In a robotic mower the cutter motor sits in a nylon cup that slides up and down by 30 mm to set the cutting height, and this part guides it. Take the cup's axis and the mounting plane as datum. The cup is a cylinder 68 mm across. Two opposite keys on it, 2.8 mm wide and 1.8 mm high, come down to 2 mm above the plane at the lowest cut, where the cup's lip is at 38.8 mm. A lifting screw carries the 12 N carriage from a point 76 mm off the axis, and grit may raise friction to 0.3. The mounting has four 3.5 mm screws at 56 mm radius round a 92 mm well. A rubber bellows hangs below, 75.6 mm across inside its folds; its clamped upper flange reaches 49.5 mm radius, and its lower end rises to 32 mm under the plane. The cup swells a little in damp. Build 20,000 a year.

A lift from one side jams a short guide. With friction of 0.3 the bore must be longer than 2 × 0.3 × 76 = 46 mm. There is room for only 38 mm above the plane, so a sleeve reaches 26 mm down inside the bellows. The bore is 63.8 mm long, of which 61.8 mm is full size below the lead-in.

It is 68.6 mm across: 0.3 mm a side for the cup's scatter and swelling. Acetal slides well on nylon and hardly swells itself. The part is moulded with stock in the bore and then bored parallel, because 0.6 degrees of draft over this length would open it by 0.65 mm a side, twice the play.

Two keyways, 3.2 mm wide, have thickened walls behind them. The sleeve's wall is 2.2 mm at its end, which leaves about 1 mm to the bellows. The 3 mm flange, 51 mm in radius, clamps the bellows; four ears take the screws and four ribs brace the tube.

CAD program (FreeCAD, mm):

```python
"""Guide housing. Its sleeve reaches down into the bellows: the guide is long enough for a screw that lifts from one side."""

import math
import FreeCAD as App
import Part
from FreeCAD import Vector

CUT_HEIGHT = 38
CUT_LOW = 25
WALL = 3
DRAFT = 0.6
COVE = 1.5
WELL_R, WELL_Z, GUIDE_SCREW_R, GUIDE_EAR = 46, 112, 56, 6
GUARD_Z = CUT_HEIGHT + 24.5
CUP_R = 34
CUP_HIGH = 102.5
BELLOWS_GRIP = 1.2
GUIDE_Z, GUIDE_LEAD_IN = WELL_Z + BELLOWS_GRIP, 2
GUIDE_SLEEVE, GUIDE_PLAY, OVERRUN = 26, 0.3, 1  # the mouldings would meet only this far past the height screw's stops
LARGE = (2.8, 7.4, 4)


def slope(degrees):
    return math.tan(math.radians(degrees))


def both(shape):
    return [shape, shape.mirror(Vector(0, 0, 0), Vector(0, 1, 0))]


def polar(shape, start=0):
    """Four copies of a shape round the z axis."""
    return [shape.rotated(Vector(0, 0, 0), Vector(0, 0, 1), start + 90 * i) for i in range(4)]


def prism(x0, x1, y0, y1, z0, z1, draft=0.0, at=None):
    """A rectangular block from z0 to z1 that narrows upward by draft; its sizes hold at the height at, or at z0."""
    wires = []
    for z in (z0, z1):
        g = -(z - (z0 if at is None else at)) * slope(draft)
        corners = [(x0 - g, y0 - g), (x1 + g, y0 - g), (x1 + g, y1 + g), (x0 - g, y1 + g), (x0 - g, y0 - g)]
        wires.append(Part.makePolygon([Vector(x, y, z) for x, y in corners]))
    return Part.makeLoft(wires, True, True)


def roots(shape, z):
    """The edges round all that stands on the flat face at the height z."""
    return [e for e in shape.Edges
            if abs(e.CenterOfMass.z - z) < 0.01 and all(math.hypot(v.X, v.Y) < WELL_R for v in e.Vertexes)]


GUIDE_LOWEST = GUIDE_Z - GUARD_Z + CUT_HEIGHT - CUT_LOW  # the height on the cup that is level with the guide's flange at the lowest cut
GUIDE_HIGH = CUP_HIGH - GUIDE_LOWEST - OVERRUN


def keyways():
    return both(prism(-1.6, 1.6, CUP_R - 2, CUP_R + 2 + GUIDE_PLAY, 1, GUIDE_HIGH, -DRAFT))


def turned(points):
    """A solid of (radius, z) corners, revolved about z from the keyway side."""
    face = Part.Face(Part.makePolygon([Vector(0, r, z) for r, z in points + points[:1]]))
    return face.revolve(Vector(0, 0, 0), Vector(0, 0, 1), 360)


bore = CUP_R + GUIDE_PLAY

# Flange with four screw ears
a, b = Vector(WELL_R, -GUIDE_EAR, 0), Vector(GUIDE_SCREW_R, -GUIDE_EAR, 0)
c, d = Vector(GUIDE_SCREW_R, GUIDE_EAR, 0), Vector(WELL_R, GUIDE_EAR, 0)
ear = Part.Face(Part.Wire([
    Part.LineSegment(a, b).toShape(),
    Part.Arc(b, Vector(GUIDE_SCREW_R + GUIDE_EAR, 0, 0), c).toShape(),
    Part.LineSegment(c, d).toShape(),
    Part.LineSegment(d, a).toShape(),
])).extrude(Vector(0, 0, WALL))
guide = Part.makeCylinder(WELL_R + 5, WALL).multiFuse(polar(ear)).removeSplitter()

# Sleeve above and below the flange, with the seam of the upper part inside a key boss
upper_r, lower_r = bore + 2.9, bore + 2.2
upper = Part.makeCone(upper_r + (GUIDE_HIGH - 1) * slope(DRAFT), upper_r, GUIDE_HIGH - 1, Vector(0, 0, 1))
upper = upper.rotated(Vector(0, 0, 0), Vector(0, 0, 1), 90)
lower = Part.makeCone(lower_r, lower_r + (GUIDE_SLEEVE + 1) * slope(DRAFT), GUIDE_SLEEVE + 1, Vector(0, 0, -GUIDE_SLEEVE))
guide = guide.multiFuse([upper, lower]).removeSplitter()
guide = guide.multiFuse(both(prism(-4.6, 4.6, bore, bore + 4.8, 1, GUIDE_HIGH, DRAFT, at=GUIDE_HIGH))).removeSplitter()
guide = guide.makeFillet(COVE, [edge for z in (0, WALL) for edge in roots(guide, z)])

# Gussets between the flange and the sleeve
side = [(bore + 1, 1), (WELL_R + 4, 1), (WELL_R + 4, 4), (bore + 2, 26), (bore + 1, 26)]
gusset = Part.Face(Part.makePolygon([Vector(x, -2, z) for x, z in side + side[:1]])).extrude(Vector(0, 4, 0))
gusset = gusset.common(prism(0, 60, -0.8, 0.8, 0, 30, DRAFT, at=30))
guide = guide.multiFuse(polar(gusset, 45)).removeSplitter()

# Bore with its lead-in, keyways and screw holes
guide = guide.cut(turned([(0, -GUIDE_SLEEVE), (bore, -GUIDE_SLEEVE), (bore, GUIDE_HIGH - GUIDE_LEAD_IN), (bore + 0.6, GUIDE_HIGH), (0, GUIDE_HIGH)]))
guide = guide.cut(keyways())
guide = guide.cut(polar(Part.makeCylinder(LARGE[2] / 2, WALL + 2, Vector(GUIDE_SCREW_R, 0, -1))))

result = guide
Part.show(result)
```
